- Seat for an action camera, a 38 mm cube of 120 g, strapped to a tilting plate on a racing quadcopter.
- Datum: the plate's rear edge and top face. The plate's seat is 18.5 mm wide and 26 long, with a 10 x 4 mm window centred 12.9 mm from the rear edge; the window stays open. The part is glued to this seat.
- Fixed tips beside the seat stand up to 0.7 mm above the plate's top face when the mount is lowest. The camera overhangs them and mustn't touch.
- The strap comes up through slots beside the seat and passes under the camera's overhang, so it needs about 1 mm there.
- The camera's rear face belongs 3 mm ahead of the rear edge. About 4 mm further back it would meet fixed screws at steep angles. Pilots push it back as they strap it on.
- Rain, sun and vibration. Yearly need: 1,000; only a simple, cheap tool.

Strap tension alone would let a camera creep on a hard plate, so the seat is rubber; EPDM stands sun and rain.

The seat is 2 mm thick. That lifts the camera 1.3 mm over the fixed tips and leaves the strap its room. It covers the full 18.5 x 26 mm, with the window left open.

A flat sheet would do for height, but not for place. I add a stop across the rear, 3 mm deep and 3.5 mm above the seat. The pilot pushes the camera against it, and it sits 3 mm ahead of the edge every time. A separate glued strip could peel off under that push, so stop and seat are moulded in one.

Because the underside is flat, the compression mould parts there and needs only one shaped half. The stop's upper edge is rounded 0.6 mm.

The part in OpenSCAD (millimetres):

```openscad
// Mount pad. Lifts the camera clear of the fixed tips and the strap. The stop at its rear keeps the camera 3 mm ahead of the plate's rear edge, off the fixed screws

$fn = 96;

MOUNT_FROM = -20.2;
MOUNT_TO = -5.6;
MOUNT_WINDOW = [10, 4];
MOUNT_MID = (MOUNT_FROM + MOUNT_TO) / 2;
SEAT_W = 18.5;
SEAT_L = 26;
SEAT_T = 2;
STOP_T = 3;
STOP_H = 3.5;
SEAT_R = 1.5;
STOP_FILLET = 0.6;
eps = 0.01;

module slot(length, width) {
    hull()
        for (x = [-1, 1] * (length - width) / 2)
            translate([x, 0]) circle(d = width);
}

module seat() {
    difference() {
        linear_extrude(SEAT_T)
            hull()
                for (x = [-1, 1] * (SEAT_W / 2 - SEAT_R), y = [SEAT_R - SEAT_L, -SEAT_R])
                    translate([x, y]) circle(r = SEAT_R);
        translate([0, MOUNT_MID, -eps])
            linear_extrude(SEAT_T + 2 * eps)
                slot(MOUNT_WINDOW[0], MOUNT_WINDOW[1]);
    }
}

// Round post with a filleted top edge
module post(r, h, f) {
    rotate_extrude()
        polygon(concat(
            [[0, 0], [r, 0]],
            [for (i = [0 : 24]) let (a = i * 90 / 24)
                [r - f + f * cos(a), h - f + f * sin(a)]],
            [[0, h]]
        ));
}

module stop() {
    hull()
        for (x = [-1, 1] * (SEAT_W - STOP_T) / 2)
            translate([x, -STOP_T / 2, 0])
                post(STOP_T / 2, STOP_H, STOP_FILLET);
}

union() {
    seat();
    translate([0, 0, SEAT_T]) stop();
}
```
